- Wipes dust off a guide rod and leaves a film of oil on it, at each corner of a sliding carriage.
- Datum: the rod's centre, looking along the rod; "out" is away from the profile that holds it.
- Rod: 6 mm across, hardened and ground. It lies in a recess in the profile's flank, 9.4 high and centred on the rod. The recess's floor lies 1.3 out from the centre and the flank 3.5 out, so only the rod's outer part is bare.
- Pocket in the carriage's end: 8 high, centred on the rod, reaching 11.5 out, with outer corners of radius 2.5, and 3 deep. A metal plate closes it. At one end of the carriage, the screws that tension the drive belt bear on this plate too.
- Sliding at up to 500 mm/s, in smoke and fine dust. It mustn't rub on the profile or add noticeable drag.
- 1,200 a year, replaced in service.

Felt holds oil and gives way to the rod, so one piece wipes and lubricates. It is a flat shape, cut by laser from 3 mm sheet, as thick as the pocket is deep. The closing plate keeps it in without glue, and it can be changed by taking off that plate. At the end with the tension screws this slackens the belt, which must be tensioned again afterwards. On a vertical axis the belt holds the load up, so switch off and let the axis down onto its buffers first.

It fills the pocket's 8 mm height and its rounded outer corners, so it can't turn or creep. Toward the profile it stops 1.7 mm from the rod's centre, which leaves 0.4 mm to the recess's floor. Above and below, it clears the recess's sides by 0.7 mm.

The notch for the rod is part of a 5.4 mm circle on the rod's own centre. The rod is 6 mm, so the felt is pressed in by 0.3 mm where they meet. That keeps it in touch as it wears, with light pressure and little drag.

The model, in CadQuery:

```python
"""Felt. The rod's centre lies at x = 16.5, y = 29; x points out, and z runs along the rod."""

import cadquery as cq

ROD_Y = 16.5
ROD_Z = 29
RECESS_Y = 17.8
FELT_T, FELT_H, FELT_Y, FELT_R, FELT_EYE = 3, 8, 28, 2.5, 5.4

FELT_NOSE = RECESS_Y + 0.4


def make_felt():
    eye = cq.Workplane("XY", origin=(ROD_Y, ROD_Z, 0)).circle(FELT_EYE / 2).extrude(FELT_T)
    return (
        cq.Workplane("XY", origin=(FELT_NOSE, ROD_Z, 0))
        .box(FELT_Y - FELT_NOSE, FELT_H, FELT_T, centered=(False, True, False))
        .edges("|Z")
        .edges(">X")
        .fillet(FELT_R)
        .cut(eye)
    )


result = make_felt()
```
